Inside a robot's mast, disinfectant mist has to rise from a chamber under a shelf to two nozzles in the head. Heights are from the shelf's underside.
- Lower joint: a soft sleeve, 39 mm inside, comes up to 13.7 mm and is pushed over the part's end.
- For service the sleeve is pulled off, and the chamber slides out backward close under the shelf. Nothing may hang below the shelf then.
- Upper joint: a glued socket, 40.2 mm across, from 568 to 583 mm.
- The mast is hollow, 67 x 66 mm, and cables run beside this part.
- The two nozzles have 13.5 mm bores. The part shouldn't throttle them, and condensate must run back down.
- Quantity: 200 a year.

A straight run between two round joints calls for nothing more than pipe. PVC pipe of 40 mm with a 2 mm wall is a stock size. It resists the liquid and can be glued, so the part is only sawn to length.

It is 582 mm long. The top end reaches the bottom of the socket and has 15 mm of glued length. The lower end stops 1 mm above the shelf's underside. There the sleeve grips it over about 12.7 mm, and once the sleeve is off the chamber can slide past.

The 36 mm bore has 1,018 mm², against 286 mm² for both nozzles together, so the nozzles set the flow. With no bend or step inside, condensate runs straight back to the chamber. Some 13 mm stays free on each side of the pipe for cables.

The model, in CadQuery:

```python
"""Mist duct. Its lower end is z = 0, 1 mm above the shelf's underside; MAST_TOP and TOP_SHELF_Z are heights above the floor."""

import cadquery as cq

MAST_TOP = 1356
TOP_SHELF_Z = 818
DUCT_D = 40
DUCT_WALL = 2
MANIFOLD_Z = 30
MANIFOLD_SOCKET = 15
DUCT_Z = TOP_SHELF_Z + 1
DUCT_L = MAST_TOP + MANIFOLD_Z + MANIFOLD_SOCKET - DUCT_Z

result = (
    cq.Workplane("XY")
    .circle(DUCT_D / 2)
    .circle(DUCT_D / 2 - DUCT_WALL)
    .extrude(DUCT_L)
)
```
